- Links a hand key to the selector shaft of a transfer switch, and insulates the key from the shaft, whose steel frame has no earth.
- The shaft clicks through 90° steps. Past mid-step, springs throw it on faster than a hand turns, so the key needs 25° of free play each way.
- Datum: the flange on which the coupling sits, z 0, on the shaft's axis.
- Journal: 18.15 diameter, z 0 to 1.5.
- Shaft head: 13.5 square, its corners turned to 18, z 1.5 to 6.
- Steel key socket: hexagon 16 across flats, z 8.5 to 13.5, then 14 round to z 19. It must not turn or pull out.
- Room: radius 15; the housing's inner face is at z 15.5.
- Torque: 8 N m either way, by hand and seldom.
- Quantity: 20,000 a year.

The coupling must carry 8 N m, yet keep the operator's key apart from an unearthed shaft. Glass-filled polyamide does both, moulded over the steel socket so that no joint has to be assembled. A floor of 2.3 mm separates socket and shaft head, and at least 2.1 mm of plastic surrounds the hexagon. Above the hexagon the hole narrows to 14 mm, so the key cannot draw the socket out.

Four V-shaped dogs surround the square head. Their tips stand 7.45 mm from the axis and their flanks slope at 25°. The head therefore turns 25° either way before its flats meet the flanks, and then lies flat on them. Each dog carries about 8,000 / (4 x 4.55) = 440 N on 2.8 x 4.3 mm, or 36.5 MPa. Edge contact would cut into the plastic.

An 18.4 mm bore runs on the journal and keeps the coupling central while it is free of the head. The body is 23 mm in diameter and 15 mm high, 0.5 mm below the housing.

CAD program (build123d, mm):

```python
"""Coupling. Moulded over the socket, it insulates the key from the frame. Its dogs push the shaft to mid-step, and the springs then throw it on alone. Z 46.5 here is the brief's z 0."""

from math import cos, radians, tan
from build123d import *

DRAFT = 0.5
GAP = 0.1
CORNER_R = 1
SOCKET_D = 14
COUPLING_D, COUPLING_Z, COUPLING_HEX, COUPLING_BORE, SOCKET_FOOT_Z = 23, (46.5, 61.5), 16, 18.4, (55, 60)
SHAFT_HEAD = 13.5
SHAFT_HEAD_Z = (48, 52.5)
KEY_FREE = 25


def discs(d, *places):
    with BuildSketch() as sketch:
        with Locations(*(places or [(0, 0)])):
            Circle(d / 2)
    return sketch.sketch


def outline(*corners, r=0):
    anticlockwise = sum(a[0] * b[1] - a[1] * b[0] for a, b in zip(corners, corners[1:] + corners[:1])) > 0
    with BuildSketch() as sketch:
        Polygon(*(corners if anticlockwise else corners[::-1]), align=None)
        if r:
            fillet(sketch.vertices(), r)
    return sketch.sketch


def hexagon(across_flats):
    with BuildSketch() as sketch:
        RegularPolygon(across_flats / 2, 6, major_radius=False)
    return sketch.sketch


def prism(sketch, start, end, plane=Plane.XY, mode=Mode.ADD):
    """Straight extrusion between two offsets of a plane."""
    add(extrude(plane.offset(start) * sketch, end - start, dir=plane.z_dir, mode=Mode.PRIVATE), mode=mode)


def pierce(sketch, start, end, plane=Plane.XY):
    prism(sketch, start, end, plane, Mode.SUBTRACT)


def tapered(sketch, root, tip, draft=DRAFT, plane=Plane.XY, r=0, tip_r=0):
    """Drafted extrusion: the sketch's size at its root, narrower toward its tip; r rounds its corners, tip_r the rim of its tip."""
    body = extrude(sketch, abs(tip - root), taper=draft, mode=Mode.PRIVATE)
    if r:
        body = body.fillet(r, body.edges().group_by(Axis.Z)[1])
    if tip_r:
        body = body.fillet(tip_r, body.edges().group_by(Axis.Z)[-1])
    return plane.offset(root) * (body if tip > root else body.mirror(Plane.XY))


def pad(sketch, root, tip, draft=DRAFT, plane=Plane.XY, mode=Mode.ADD, **radii):
    add(tapered(sketch, root, tip, draft, plane, **radii), mode=mode)


apex, reach, (neck, top) = SHAFT_HEAD / 2 / cos(radians(KEY_FREE)), SHAFT_HEAD / 2, SHAFT_HEAD_Z
back = apex + reach * tan(radians(KEY_FREE))
with BuildPart() as coupling:
    pad(discs(COUPLING_D), *COUPLING_Z, tip_r=CORNER_R)
    pierce(discs(COUPLING_BORE), COUPLING_Z[0], neck + 2 * GAP)
    with BuildSketch(Plane.XY.offset(neck)):
        Circle(COUPLING_BORE / 2)
        with PolarLocations(0, 4):
            add(outline((0, apex), (reach, back), (-reach, back)), mode=Mode.SUBTRACT)
    extrude(amount=top - neck + 2 * GAP, mode=Mode.SUBTRACT)
    pierce(hexagon(COUPLING_HEX), *SOCKET_FOOT_Z)
    pierce(discs(SOCKET_D), SOCKET_FOOT_Z[1], COUPLING_Z[1])

result = coupling.part
```
